A belt's idler pulley turns on two sealed ball bearings around a fixed axle, between the cheeks of a fork. One of these parts fills the space between each bearing and its cheek.

- Axle: 17 mm diameter with chamfered ends, pushed in last, through cheeks and bearings.
- Bearing: 6003, inner ring about 22.8 mm outside; only this ring may be touched.
- The bearing's face lies 3 mm deep in the pulley's 35 mm bore, and the pulley turns.
- From the bearing's face to the cheek: 6.2 mm, of which 0.2 is to remain as play.
- Before the axle arrives, pulley and both spacers are slid into the fork together, so each must stay near the axis by itself.
- Light side load from the belt; dust about.
- 400 a year.

A plain ring would do the spacing, but it would drop out of line before the axle comes. So I turn a ring with a rim: 34 mm across in the pulley's 35 mm bore. It can sag only 0.5 mm, and the axle's chamfered end then picks it up. The rim also shields the bearing from dust.

It must not rub on the bearing's outer ring, so a nose of 22 mm diameter stands 1 mm proud and touches the inner ring alone. I put the same nose on both ends, so the part, 6 mm long overall, can't be fitted the wrong way round.

The bore is 17.04 mm, a sliding fit. Free-cutting steel turns quickly, and the faces come out square to the bore, as the bearing needs.

The model, in CadQuery:

```python
"""Idler spacer. It goes in either way round; its nose touches the inner ring only."""

import cadquery as cq

LEAD_IN, EDGE = 0.5, 0.3  # chamfers of the noses; of the bore and the rim
SLIP = 0.04  # play of the bore on the axle
AXLE_D, IDLER_BORE = 17, 35  # 6003
IDLER_SPACER_D, IDLER_SPACER_L, IDLER_SPACER_NOSE = 22, 6, 1
IDLER_SPACER_RIM = IDLER_BORE - 1  # shields the bearing, and keeps the spacer within 0.5 of the axis until the axle comes

IDLER_SPACER_END = [(IDLER_SPACER_D / 2 - LEAD_IN, 0), (IDLER_SPACER_D / 2, LEAD_IN), (IDLER_SPACER_D / 2, IDLER_SPACER_NOSE),
                    (IDLER_SPACER_RIM / 2 - EDGE, IDLER_SPACER_NOSE), (IDLER_SPACER_RIM / 2, IDLER_SPACER_NOSE + EDGE)]
IDLER_SPACER_BORE = AXLE_D + SLIP

half = [(IDLER_SPACER_BORE / 2, EDGE), (IDLER_SPACER_BORE / 2 + EDGE, 0), *IDLER_SPACER_END]
spacer = (
    cq.Workplane("XZ")
    .polyline(half + [(r, IDLER_SPACER_L - z) for r, z in reversed(half)])
    .close()
    .revolve(360, (0, 0, 0), (0, 1, 0))
)

result = spacer
```
